A sheet guard slides along the inside of a drive's side plate and has to come to rest at a fixed point. We need the stop.

- The plate is bare aluminium, 20 mm thick. It has one M5 thread, 13 deep, 11 mm below its straight upper edge.
- The guard's edge runs within 8 mm of the plate and arrives level, 5 to 20 mm below that upper edge.
- It must stop 6 to 7 mm before the thread's centre.
- Nothing may stand above the plate's edge or more than 10 mm off its face.
- The guard is pushed in by hand, with up to 100 N.
- Indoors, dusty, hosed down at times. 2,000 a year.

A plain block does this: 13 mm along the guard's path, 22 mm high and 9 mm thick. Half of 13 puts the stop face 6.5 mm before the thread. With the screw in the middle of its height, the block's top is flush with the plate's edge. The 9 mm thickness catches the guard's whole 8 mm band.

It is milled from 6061 flat bar and left bare, like the plate, so the two metals don't corrode each other.

One M5 x 12 screw is enough, since its clamping force holds far more than 100 N by friction. The head sits in a 10 mm counterbore, 5.5 deep, and ends half a millimetre below the face, where the guard can't catch on it. Under the head 3.5 mm of metal remains, which leaves 8.5 mm of screw in the plate.

CAD program (OpenSCAD, mm):

```openscad
// Stop block.

$fn = 96;

CLEAR = 5.5;  // M5 clearance
BLOCK = [13, 22, 9];
BLOCK_SEAT = 3.5;
BLOCK_SEAT_D = 10;
eps = 0.01;

module drilled(d, depth) {
    translate([0, 0, -depth])
        cylinder(d = d, h = depth + eps);
}

difference() {
    translate([-BLOCK[0] / 2, -BLOCK[1] / 2, 0])
        cube(BLOCK);
    translate([0, 0, BLOCK[2]]) {
        drilled(CLEAR, BLOCK[2] + eps);
        drilled(BLOCK_SEAT_D, BLOCK[2] - BLOCK_SEAT);
    }
}
```
